At a manipulator's elbow one chain has to hand its torque on to the next, without driving the elbow itself. The relay piece between them turns freely on the elbow's shaft.

The shaft is 35 mm. Lined bushes of 35 × 39 × 20 mm are to be used. Along the shaft 74.9 mm are free; from the inner end of that space the chains' middles lie at 7.5 and 67.5 mm. Both are 80H roller chains (25.4 mm pitch, 15.88 mm rollers, plates 24.1 mm high), and both need nine teeth.

The torque limiter slips at 850 N·m, and each chain then pulls 23 kN. The elbow bends 120° either way, so the angle between the two pulls keeps changing. During assembly a housing with an 82 mm hole passes over the outer chain wheel. Greased and closed in. Three off per year.

Both toothed rims are cut from one bar of 42CrMo4, so the full 850 N·m passes through solid steel. The piece is turned, and its teeth are milled from each end.

It is 74.5 mm long, which leaves 0.4 mm of end play. A 39 mm bore takes a bush in each end. Each chain then pulls less than 3 mm from the middle of its own bush, whichever way the elbow is bent. The lining bears most with the arm straight, when the chains pull opposite ways: 23,000 × 60 / 54.5 = 25,300 N on each bush, and 25,300 / (35 × 20) = 36 MPa.

The rims are 14.5 mm wide and 80 mm across, so they pass the 82 mm hole. Under the tooth gaps 9.6 mm of steel remain over the bore.

The neck between them is 43.5 mm thick. Under the pins the chains' plates stay outside 50.2 mm, but midway between two pins a straight-edged plate comes in to 2 × (34.9 − 12.05) = 45.7 mm. It would ride on a neck of 49 mm and lift the rollers out of their gaps; this one it clears by 1.1 mm. As a tube of 43.5 × 39 the neck carries the torque with 850,000 / 5,720 = 149 MPa of shear, which 42CrMo4 bears. The 48 mm bosses at both ends of the free space lie under the same plates and are too thick for the same reason, so their designers are asked to bring them down to 43.5 mm too. The teeth of both rims are in line.

The model, in build123d:

```python
"""Double sprocket. It turns about z, which is measured from the arm's middle; the inner end of the free space lies at z = 80."""

import math
from collections import namedtuple
from build123d import *

LEAD = 0.5
Chain = namedtuple("Chain", "pitch roller plate width rows tooth teeth tip neck")
ARM_CHAIN = Chain(25.4, 15.88, 24.1, 36.6, (0,), 14.5, 9, 80, 43.5)  # 80H; the neck clears the plates midway between two pins
UPPER_CHAIN = 147.5
FORE_CHAIN = 87.5
BUSH_D = 39


def polygon(*corners):
    """A face through (x, y) corners; a third number rounds the corner, or chamfers it if negative."""
    turns = []
    for before, corner, after in zip(corners[-1:] + corners[:-1], corners, corners[1:] + corners[:1]):
        p, size = Vector(corner[:2]), corner[2] if len(corner) > 2 else 0
        a, b = (Vector(before[:2]) - p).normalized(), (Vector(after[:2]) - p).normalized()
        half = math.radians(a.get_angle(b)) / 2
        run = size / math.tan(half) if size > 0 else -size
        turns.append((p + a * run, p + (a + b).normalized() * (size / math.sin(half) - size) if size > 0 else None, p + b * run))
    edges = []
    for (start, middle, end), following in zip(turns, turns[1:] + turns[:1]):
        if (end - start).length > 1e-6:
            edges.append(Edge.make_line(start, end) if middle is None else Edge.make_three_point_arc(start, middle, end))
        if (following[0] - end).length > 1e-6:
            edges.append(Edge.make_line(end, following[0]))
    face = Face(Wire(edges))
    return face if face.normal_at().Z > 0 else -face


def section(*corners):
    """The half section of a turned piece through (diameter, z) corners. Square outside corners get the lead-in chamfer, unless a third number says otherwise."""
    points = [(c[0] / 2, c[1]) for c in corners]
    sense = sum(p[0] * q[1] - p[1] * q[0] for p, q in zip(points, points[1:] + points[:1]))
    out = []
    for o, p, q, corner in zip(points[-1:] + points[:-1], points, points[1:] + points[:1], corners):
        a, b = Vector(p) - Vector(o), Vector(q) - Vector(p)
        lead = p[0] > 0 and a.cross(b).Z * sense > 0 and abs(a.dot(b)) < 1e-6 and min(a.length, b.length) >= 3 * LEAD
        out.append((*p, corner[2] if len(corner) > 2 else -LEAD * lead))
    return Plane.XZ * polygon(*out)


def pitch_radius(chain):
    return chain.pitch / 2 / math.sin(math.pi / chain.teeth)


def sprocket_rows(chain, middle):
    """The (diameter, z) corners of a sprocket's blank, going up."""
    faces = [(middle + row - chain.tooth / 2, middle + row + chain.tooth / 2) for row in chain.rows]
    return [corner for low, high in faces for corner in ((chain.neck, low), (chain.tip, low, 0), (chain.tip, high, 0), (chain.neck, high))]


def sprocket_teeth(chain, middle):
    """Cuts the roller gaps, one toward +y."""
    radius, flank, half = chain.roller / 2 + 0.1, 28, chain.rows[-1] + chain.tooth / 2
    point = pitch_radius(chain) - radius / math.sin(math.radians(flank))
    reach = chain.tip / 2 + 0.5 - point
    with BuildSketch(Plane.XY.offset(middle - half)) as gaps:
        with PolarLocations(0, chain.teeth, 90):
            add(polygon((point, 0, radius), (point + reach, -reach * math.tan(math.radians(flank))), (point + reach, reach * math.tan(math.radians(flank)))))
    extrude(gaps.sketch, 2 * half, mode=Mode.SUBTRACT)


low, high = sprocket_rows(ARM_CHAIN, FORE_CHAIN), sprocket_rows(ARM_CHAIN, UPPER_CHAIN)
with BuildPart() as sleeve:
    revolve(section((BUSH_D, low[0][1]), *low[1:], *high[:-1], (BUSH_D, high[-1][1])), Axis.Z)
    sprocket_teeth(ARM_CHAIN, FORE_CHAIN)
    sprocket_teeth(ARM_CHAIN, UPPER_CHAIN)

result = sleeve.part
```
